A servo motor's rotor turns on this shaft at up to 3000 rpm and delivers 45.1 N m at peak through a plain end, 35 mm in diameter and 76 long, whose tip at Z −79 also takes 1470 N sideways and 490 N axially. Measured rearwards from the mounting face, it carries an oil seal for a 45 mm shaft at Z 1.3 to 10.3, a bearing of 45 mm bore at Z 14 to 33 with a 1.75 mm circlip before it, a core and end rings of 50 mm bore at Z 35 to 121 with an 8 × 7 × 70 key, a bearing of 30 mm bore at Z 122 to 138, and an encoder cup of 14 mm bore, 5.5 deep, that seats at Z 146 and is drawn on by a central M4 screw. Oil mist reaches it as far as the seal; 10,000 a year.

Bending is worst at the root of the 35 mm end: 1470 × 76 / 4209 = 27 MPa, with 5 MPa of torsion. Plain C45 is ample, and it can be induction hardened under the seal lip. The shaft is turned from bar, and its seats are ground between centres.

Diameters rise from both ends to a 55 mm collar, only 2 mm wide, which stops the front bearing on one side and the front end ring on the other. Everything slides on from its own end. The seal track is 44.95 mm and the bearing seat 45.015, so the bearing passes over the track without scratching it. The core seat is 50.06 mm, for a shrink fit, with a keyway 4 mm deep. Relief grooves 0.4 mm deep let the grinding wheel run out at the bearing, core and encoder shoulders. The rear centre hole is tapped M4 for the encoder's screw.

The model, in OpenSCAD:

```openscad
// Shaft.

$fn = 180;
eps = 0.01;

LEAD_IN = 0.5;
UNDERCUT_W = 2;  // relief grooves at ground shoulders
UNDERCUT_H = 0.4;
DRILL_POINT = 140;
FRONT_BORE = 45;
FRONT_W = 19;
FRONT_BEARING_AT = 14;
REAR_BORE = 30;
REAR_W = 16;
REAR_BEARING_AT = 122;
SEAT_PRESS = 0.015;
SEAT_PLAY = 0.02;
TRACK_UNDER = 0.05;  // the front bearing passes over the seal track without touching it
CLIP_GROOVE_D = 42.5;
CLIP_GROOVE_W = 1.85;
TIP_AT = -79;
SHAFT_D = 35;
SHOULDER_AT = -3;
TIP_CHAMFER = 1;
SHAFT_FILLET = 1;
FRONT_CENTRE = [3.15, 6.7, 7];  // pilot, mouth, depth
REAR_CENTRE = [3.3, 6.7, 14];  // tapped for the encoder's screw
CENTRE_M = 4;
CENTRE_TAP_H = 11.5;
COLLAR_D = 55;
CORE_SEAT_D = 50;
CORE_SEAT_TO = 121;
REAR_SHOULDER_D = 37;
TAIL_D = 20;
TAIL_AT = 146;
STUB_D = 14;  // pilot for the encoder shaft
STUB_L = 5;
KEY_W = 8;  // DIN 6885 A
KEY_H = 7;
KEY_L = 70;
KEY_DEPTH = 4;
CORE_PRESS = 0.06;
SHEET_T = 0.5;
SHEETS = 156;
STACK_AT = 39;
RING_T = 4;
STACK_L = SHEETS * SHEET_T;
COLLAR_AT = FRONT_BEARING_AT + FRONT_W;
STUB_END_AT = TAIL_AT + STUB_L;

// How far a face that leans by angle moves over height.
function run(height, angle) = height * tan(angle);

// A half section to revolve about Z, through (diameter, z) corners.
module section(points) {
    polygon([for (p = points) [p[0] / 2, p[1]]]);
}

module groove(inner, outer, z, width) {
    translate([inner / 2, z])
        square([(outer - inner) / 2, width]);
}

// The half section of a hole that goes down from z = 0 and ends in the drill's point, tapped M m so deep.
module drilling(d, depth, m = 0, tapped = 0) {
    section([[0, 0], [d, 0], [d, -depth], [0, -depth - run(d / 2, 90 - DRILL_POINT / 2)]]);
    if (m > 0)
        translate([0, -tapped])
            square([m / 2, tapped]);
}

FRONT_SEAT_D = FRONT_BORE + SEAT_PRESS;
REAR_SEAT_D = REAR_BORE + SEAT_PRESS;
CORE_D = CORE_SEAT_D + CORE_PRESS;
STUB_SEAT_D = STUB_D - SEAT_PLAY;
RING_AT = STACK_AT - RING_T;
TRACK_D = FRONT_BORE - TRACK_UNDER;
TRACK_TO = FRONT_BEARING_AT - CLIP_GROOVE_W / 2;
REAR_SEAT_TO = REAR_BEARING_AT + REAR_W + 1;

SHAFT_FRONT = [
    [SHAFT_D - 2 * TIP_CHAMFER, TIP_AT],
    [SHAFT_D, TIP_AT + TIP_CHAMFER],
    for (a = [180:-5:90])
        [SHAFT_D + 2 * SHAFT_FILLET * (1 + cos(a)), SHOULDER_AT - SHAFT_FILLET * (1 - sin(a))],
    [FRONT_SEAT_D - 0.8, SHOULDER_AT],
    [FRONT_SEAT_D, SHOULDER_AT + 1],
    [FRONT_SEAT_D, COLLAR_AT],
    [COLLAR_D - 2 * LEAD_IN, COLLAR_AT],
    [COLLAR_D, COLLAR_AT + LEAD_IN],
    [COLLAR_D, RING_AT]
];
SHAFT_REAR = [
    [CORE_D, RING_AT],
    [CORE_D, CORE_SEAT_TO - 1],
    [CORE_D - 2 * LEAD_IN, CORE_SEAT_TO],
    [REAR_SHOULDER_D, CORE_SEAT_TO],
    [REAR_SHOULDER_D, REAR_BEARING_AT],
    [REAR_SEAT_D, REAR_BEARING_AT],
    [REAR_SEAT_D, REAR_SEAT_TO - 1],
    [REAR_SEAT_D - 2 * LEAD_IN, REAR_SEAT_TO],
    [TAIL_D, REAR_SEAT_TO],
    [TAIL_D, TAIL_AT],
    [STUB_SEAT_D, TAIL_AT],
    [STUB_SEAT_D, STUB_END_AT - LEAD_IN],
    [STUB_SEAT_D - 2 * LEAD_IN, STUB_END_AT]
];
// root, from, width
FRONT_GROOVES = [
    [CLIP_GROOVE_D, FRONT_BEARING_AT - CLIP_GROOVE_W, CLIP_GROOVE_W],
    [FRONT_BORE - 2 * UNDERCUT_H, COLLAR_AT - UNDERCUT_W, UNDERCUT_W]
];
REAR_GROOVES = [
    [STUB_D - 2 * UNDERCUT_H, TAIL_AT, UNDERCUT_W / 2],
    [REAR_BORE - 2 * UNDERCUT_H, REAR_BEARING_AT, UNDERCUT_W],
    [CORE_SEAT_D - 2 * UNDERCUT_H, RING_AT, UNDERCUT_W / 2]
];

module centre_hole(centre, m = 0, tapped = 0) {
    mouth = centre[1];
    drilling(centre[0], centre[2], m, tapped);
    section([[0, eps], [mouth, eps], [mouth, 0], [0, -run(mouth / 2, 60)]]);
}

module keyway() {
    translate([0, CORE_SEAT_D / 2 - KEY_DEPTH, STACK_AT + STACK_L / 2])
        rotate([-90, 0, 0])
            linear_extrude(KEY_H)
                hull()
                    for (side = [-1, 1])
                        translate([0, side * (KEY_L - KEY_W) / 2])
                            circle(d = KEY_W);
}

module shaft() {
    difference() {
        rotate_extrude()
            difference() {
                section(concat([[0, TIP_AT]], SHAFT_FRONT, SHAFT_REAR, [[0, STUB_END_AT]]));
                for (g = concat([[TRACK_D, SHOULDER_AT, TRACK_TO - SHOULDER_AT]], FRONT_GROOVES, REAR_GROOVES))
                    groove(g[0], COLLAR_D, g[1], g[2]);
                translate([0, TIP_AT])
                    mirror([0, 1])
                        centre_hole(FRONT_CENTRE);
                translate([0, STUB_END_AT])
                    centre_hole(REAR_CENTRE, CENTRE_M, CENTRE_TAP_H);
            }
        keyway();
    }
}

shaft();
```
